This rod joins an actuator's diaphragm to the valve stem below. Heights are from its lower end, with the valve shut; it then rises 19.1 mm.

- Valve stem: M8, entering 13 mm from below, and up to 24.4 mm during service.
- Bushing: 15.96 mm bore from 40 to 74 mm, with an O-ring that must not be cut at assembly. Play about 0.06 mm.
- Diaphragm pack: a washer with a 12 mm bore rests on the rod at 88.4 mm. A plate with a 12.3 mm hole lies above it, from 96 to 99 mm. An M10 washer and lock nut, 13.4 mm high together, clamp the pack.
- The fitter must stop the rod turning while tightening that nut and the valve stem's lock nuts, working from below the bushing.
- Pull 3.7 kN if the valve sticks; push 2.1 kN.
- Indoor damp, no contact with the fluid.

We need 3,000 of them a year.

The rod is round with steps at one end, so it is a turned part. It doesn't touch the fluid, so I use 303, which cuts faster than 316. The running length is ground to 15.9 mm for the bushing and O-ring.

At 88.4 mm a shoulder carries the washer. An 11.94 mm spigot centres washer and plate, and stops at 98.5 mm, 0.5 mm below the plate's top, so the nut clamps the plate and not the rod. An 18 mm long M10 stud follows. Its relief groove, 7.8 mm across, is the weakest place there: 3,700 / 47.8 = 77 MPa.

The lower end is tapped M8, 25 mm deep, for the service movement. Two flats, 13 mm apart and 10 mm high, take a spanner. They run out in an 8 mm radius by 14.6 mm, so no sharp step meets the O-ring. At full lift the bushing starts at 20.9 mm, so the flats never enter it.

The model, in FreeCAD:

```python
"""Actuator stem."""

import FreeCAD as App
import Part
from FreeCAD import Vector

SQUEEZED = 1.1
PLAY = 0.06
EDGE = 0.5  # chamfer on turned edges
RELIEF = 3
RELIEF_DEPTH = 1.1
STEM_D = 8
DISC_Z = 160
DISC_T = 1
ROD_D = 16
ROD_TAP_L = 25
FLATS_AF, FLATS_L, FLATS_R = 13, 10, 8  # for a spanner, below the part that enters the bushing
ROD_PLAY = 0.1
CASE_T = 3
PLATE_Z = 257
PLATE_T = CASE_T
WASHER_T = 6.5
SPIGOT_D = 12
TOP_STUD_D = 10
TOP_STUD_L = 18
ROD_Z = DISC_Z + DISC_T
WASHER_Z = PLATE_Z - SQUEEZED - WASHER_T
SPRING_Z = PLATE_Z + PLATE_T

# Origin at the centre of the lower end, z upward
r, spigot, stud = (ROD_D - ROD_PLAY) / 2, (SPIGOT_D - PLAY) / 2, TOP_STUD_D / 2
shoulder, step = WASHER_Z - ROD_Z, SPRING_Z - EDGE - ROD_Z
top = step + TOP_STUD_L
profile = [
    (0, 0), (r - 0.7, 0), (r, 2), (r, shoulder), (spigot, shoulder), (spigot, step - 1.5), (spigot - EDGE, step),
    (stud - RELIEF_DEPTH, step), (stud - RELIEF_DEPTH, step + RELIEF), (stud, step + RELIEF), (stud, top - 1), (stud - 1, top),
    (0, top), (0, 0),
]
stem = Part.Face(Part.makePolygon([Vector(x, 0, z) for x, z in profile]))
stem = stem.revolve(Vector(0, 0, 0), Vector(0, 0, 1), 360)
stem = stem.cut(Part.makeCylinder(STEM_D / 2, ROD_TAP_L))
stem = stem.cut(Part.makeCylinder((STEM_D - 1.2) / 2, ROD_TAP_L + 4))

# the flats run out in a ramp, for the O-ring
x1 = FLATS_AF / 2
x2 = x1 + 2 * FLATS_R
a, b = Vector(x1, -r, -FLATS_L), Vector(x1, -r, FLATS_L)
c, d = Vector(x2, -r, FLATS_L), Vector(x2, -r, -FLATS_L)
outline = Part.Wire([
    Part.LineSegment(a, b).toShape(),
    Part.Arc(b, Vector(x1 + FLATS_R, -r, FLATS_L + FLATS_R), c).toShape(),
    Part.LineSegment(c, d).toShape(),
    Part.LineSegment(d, a).toShape(),
])
flat = Part.Face(outline).extrude(Vector(0, 2 * r, 0))

result = stem.cut(flat).cut(flat.rotated(Vector(0, 0, 0), Vector(0, 0, 1), 180))
Part.show(result)
```
